A spraying drone stands on two skids of 25 mm aluminium tube, each 520 mm long. The ends need a soft foot that keeps the metal off stones and concrete.

- Fittings on the skid reach 16.5 mm below its axis and must not touch level ground.
- From each end of the skid, 155 mm of tube is free.
- A landing puts up to 199 N on each of the four feet.
- The foot must stay on when the craft is dragged a little, and the operator must be able to replace it without tools.
- Mud, water and sun. 400 a year.

A plain foam tube suits this. It is bought as stock and sawn to length, so a worn one costs little.

The bore is 24 mm on a 25 mm skid. The foam stretches by 1 mm and grips, with no glue or clip to undo.

The wall is 8 mm, so the outside is 40 mm and the skid's axis stands 20 mm up. That leaves 3.5 mm under the fittings before the foam settles. How far it settles in a hard landing has to be tried, since it depends on the grade of foam.

Each sleeve is 130 mm long. It ends flush with the skid and leaves 25 mm free beside the nearest fitting, so there is room to work it on and off.

The part in FreeCAD (millimetres):

```python
"""Skid sleeve."""

import FreeCAD as App
import Part
from FreeCAD import Vector

SOCK_D = 40
SOCK_WALL = 8
SOCK_L = 130
ACROSS = Vector(0, 1, 0)


def rod(diameter, start, way, length):
    return Part.makeCylinder(diameter / 2, length, Vector(*start), way)


def pipe(diameter, wall, start, way, length):
    bore = rod(diameter - 2 * wall, start, way, length)
    return rod(diameter, start, way, length).cut(bore)


sleeve = pipe(SOCK_D, SOCK_WALL, (0, -SOCK_L / 2, 0), ACROSS, SOCK_L)

result = sleeve
Part.show(result)
```
